A sprayer drone has one hose from its pump and three to its nozzles, and they must meet under a level 14 mm frame tube, together with a valve that lets out trapped air. From the tube's axis, with all parts centred along it: an M5 bolt passes down through the tube and pulls up a nozzle whose 24 mm flange sits 11 mm below, the nozzle's body fills the space beneath, and the tank's wall is 39 mm in front; hose fittings and valve have M10 x 1 stems 5.5 mm long and hexagons 15 mm over corners. The pressure is 3 bar, 4.5 at most, the liquid is crop chemical, and 300 are built a year.

The bolt that holds the nozzle can hold this part too, so it gets a saddle under the tube, clamped between tube and nozzle. The ports go into a block in front, clear of the nozzle's body.

Acetal stands the liquid and cuts clean threads. At 300 a year I mill it from solid instead of paying for a mould with five threaded cores.

The block is 22 mm wide and 16 mm deep, which leaves 3 mm of wall beside each M10 thread, ample for 4.5 bar. Two ports on each side lie 16 mm apart, so the 15 mm hexagons pass each other. The fifth is in the bottom. From there one 7 mm bore runs up and meets all four side ports, so there is no cross drilling to plug. The threads are 7 mm deep for the 5.5 mm stems. The inner corner beside the nozzle's flange is rounded by 3.2 mm, where the block hangs on the saddle.

CAD program (build123d, mm):

```python
"""Manifold."""

from build123d import *

PITCH = {3: 0.5, 4: 0.7, 5: 0.8, 10: 1.0}
CLEAR = {3: 3.4, 4: 4.5, 5: 5.5}
RAIL_D = 14
PORT_THREAD, PORT_WAY_D = 7, 7  # in the manifold
NOZZLE_DROP = 11  # from the frame tube's axis down to the nozzle's flange
MANIFOLD_WIDTH, MANIFOLD_Y, MANIFOLD_DEPTH, MANIFOLD_BOTTOM, MANIFOLD_TOP = 22, -23, 16, -47, -5  # from the frame tube's axis
MANIFOLD_PORTS, BLEED_PORT = [(1, -14), (1, -30), (-1, -14)], (-1, -30)  # side and height
BELOW = (Align.CENTER, Align.CENTER, Align.MAX)


def facing(origin, normal):
    """A place whose z points out of a face."""
    return Location(Plane(origin, z_dir=normal))


def blind(d, depth):
    """A hole down from the current places."""
    Cylinder(d / 2, depth, align=BELOW, mode=Mode.SUBTRACT)


def manifold_outline():
    """Seen along the frame tube, from its axis: a saddle under the tube and the block with the ports in front of it."""
    front, back = MANIFOLD_Y - MANIFOLD_DEPTH / 2, MANIFOLD_Y + MANIFOLD_DEPTH / 2
    with BuildSketch() as outline:
        Polygon((front, MANIFOLD_BOTTOM), (back, MANIFOLD_BOTTOM), (back, -NOZZLE_DROP), (11, -NOZZLE_DROP), (11, MANIFOLD_TOP), (front + 3, MANIFOLD_TOP), (front, MANIFOLD_TOP - 3), align=None)
        fillet(outline.vertices().sort_by_distance((back, -NOZZLE_DROP, 0))[0], 3.2)
        Circle(RAIL_D / 2, mode=Mode.SUBTRACT)
    return outline.sketch


with BuildPart() as manifold:
    extrude(Plane.YZ * manifold_outline(), MANIFOLD_WIDTH / 2, both=True)
    Hole(CLEAR[5] / 2)
    with Locations(*[facing((side * MANIFOLD_WIDTH / 2, MANIFOLD_Y, z), (side, 0, 0)) for side, z in MANIFOLD_PORTS + [BLEED_PORT]]):
        blind(10, PORT_THREAD)
        blind(10 - PITCH[10], PORT_THREAD + 2)
    with Locations(facing((0, MANIFOLD_Y, MANIFOLD_BOTTOM), (0, 0, -1))):
        blind(10, PORT_THREAD)
        blind(10 - PITCH[10], PORT_THREAD + 2)
        blind(PORT_WAY_D, MANIFOLD_PORTS[0][1] - MANIFOLD_BOTTOM + 2)

result = manifold.part
```
